- Backs the lower run of a crawler's toothed track between its two wheels, so that a seam or ridge can't push the belt up.
- Datum: midway between the axles, at axle height; x along the track, y up.
- Hangs on two round 16 mm spacers at x ±27, y 0.
- Room across: 39.5 mm between hull and side plate. It must go on from the side before the plate is fitted.
- Wheels: 75 mm over their rims, at x ±100; the front one moves 1.5 mm either way on an eccentric, and at either end of that travel it also sits 1.5 mm lower.
- Belt: 30 mm wide, 8 mm pitch. The tips of its inner teeth run at y -31.55 below and y 31.55 above.
- The belt passes at 9.4 m/min in dust and water, with no lubrication. Up to 450 N from below.
- 800 needed each year.

Belt teeth rub on this part with nothing but dust and water between them. Acetal slides dry and doesn't swell much in water. At this volume it is milled from plate.

With the bores centred on the spacers, the sole lies at y -31.35, 0.2 mm above the tooth tips. The slide hangs 0.1 mm lower by the play in its bores, which leaves 0.1 mm, so the belt runs free on flat sheet and touches only when something pushes it up. With the front wheel at either end of its travel the belt runs lower, and the gap grows to 1.2 mm at the sole's front end. Both ends rise 6 mm over 14 mm and are rounded, so that a tooth arriving from either direction slides under instead of catching an edge.

It is 110 mm long, which leaves 7.5 mm to each wheel's rim, or 6 mm with the front wheel set back. The top is at y 15, well under the returning belt. A width of 38.5 mm leaves 1 mm of side play and covers the whole belt.

Two 16.2 mm bores slip over the spacers, and hull and plate keep it in place, so it needs no screws. There is a 24 mm window in the middle.

The model, in build123d:

```python
"""Belt slide. Backs the lower run between the wheels; y is up."""

import math
from build123d import *

BELT_PITCH = 8
WHEEL_TEETH = 28
BELT_CORD = 0.7
TOOTH_H = 3.4
PITCH_R = WHEEL_TEETH * BELT_PITCH / (2 * math.pi)
SPACER_X = 27
SPACER_D = 16
SLIDE_L, SLIDE_W, SLIDE_TOP, SLIDE_SKI, SLIDE_R, SLIDE_WINDOW_D, SLIDE_PLAY = 110, 38.5, 15, (14, 6), 8, 24, 0.2
SLIDE_SOLE = PITCH_R - BELT_CORD - TOOTH_H - SLIDE_PLAY


def outline(*corners):
    """A flat outline: corners (x, y), or (x, y, radius)."""
    face = Face(Wire.make_polygon([c[:2] for c in corners]))
    for x, y, radius in (c for c in corners if len(c) > 2):
        face = face.fillet_2d(radius, [face.vertices().sort_by_distance((x, y, 0))[0]])
    return face if face.normal_at().Z > 0 else -face


def slide_outline():
    half, (run, rise) = SLIDE_L / 2, SLIDE_SKI
    right = [(half - run, -SLIDE_SOLE, SLIDE_R), (half, rise - SLIDE_SOLE, SLIDE_R), (half, SLIDE_TOP, SLIDE_R)]
    return outline(*right, *[(-x, y, r) for x, y, r in right[::-1]])


with BuildPart() as slide:
    extrude(slide_outline(), SLIDE_W / 2, both=True)
    with GridLocations(2 * SPACER_X, 0, 2, 1):
        Hole(SPACER_D / 2 + SLIDE_PLAY / 2)
    Hole(SLIDE_WINDOW_D / 2)

result = slide.part
```
